Each of the drone's four motor pods has a small cover on top, through which a mechanic reaches the motor's screws. We need the piece that this cover is screwed to: 240 a year, one design for all pods.

Datum is the centre of the cover's footing, with x across the pod. Two pod ribs stand with their inner faces at x = ±23, and the piece is bonded between them. The cover measures 45 x 56. Its four 2.2 x 6.5 tapping screws sit at x = ±16, y = ±23, under a 2 mm floor.

Below are four M4 cap screws with 7 mm heads on a 36 mm circle, square to the pod. They must come out upward past your piece. Their axis leans 4° sideways, which puts them up to 2.8 mm off centre at your level. The air lifts the cover with no more than 3 N.

With 3 N on the cover, thread depth matters more than strength. The screws reach 4.5 mm below the cover's floor, so I use 6 mm plywood with 1.6 mm pilot holes. The thread then stays inside the wood.

The outline is a plain 46 x 58 rectangle, laser cut. It fills the gap between the ribs, which gives a glued edge along both sides, and it is 1 mm longer than the cover at each end.

The window follows from the motor's screws. Their heads reach 12.7 + 3.5 = 16.2 mm from the centre. Along the pod a 35 mm opening clears them by 1.3. Across it the lean adds 2.8, so the opening is 39 wide. That leaves strips of 3.5 mm beside the ribs, which support them, and about 4.7 mm of wood between each pilot hole and the window.

CAD program (build123d, mm):

```python
"""Cover seat."""

from build123d import *

POD_RIB = 4
THICK_RIB = 6
PILOT = 1.6  # for 2.2 tapping screws
POD_RIB_X = 25  # either side of the pod's middle
COVER = (45, 56)
COVER_SCREWS = (32, 46)


def grid(pitch, y=0):
    return [(i * pitch[0] / 2, y + j * pitch[1] / 2) for j in (-1, 1) for i in (-1, 1)]


POD_GAP = 2 * POD_RIB_X - POD_RIB

with BuildPart() as seat:
    with BuildSketch():
        Rectangle(POD_GAP, COVER[1] + 2)
        RectangleRounded(39, 35, 3, mode=Mode.SUBTRACT)
        with Locations(grid(COVER_SCREWS)):
            Circle(PILOT / 2, mode=Mode.SUBTRACT)
    extrude(amount=-THICK_RIB)

result = seat.part
```
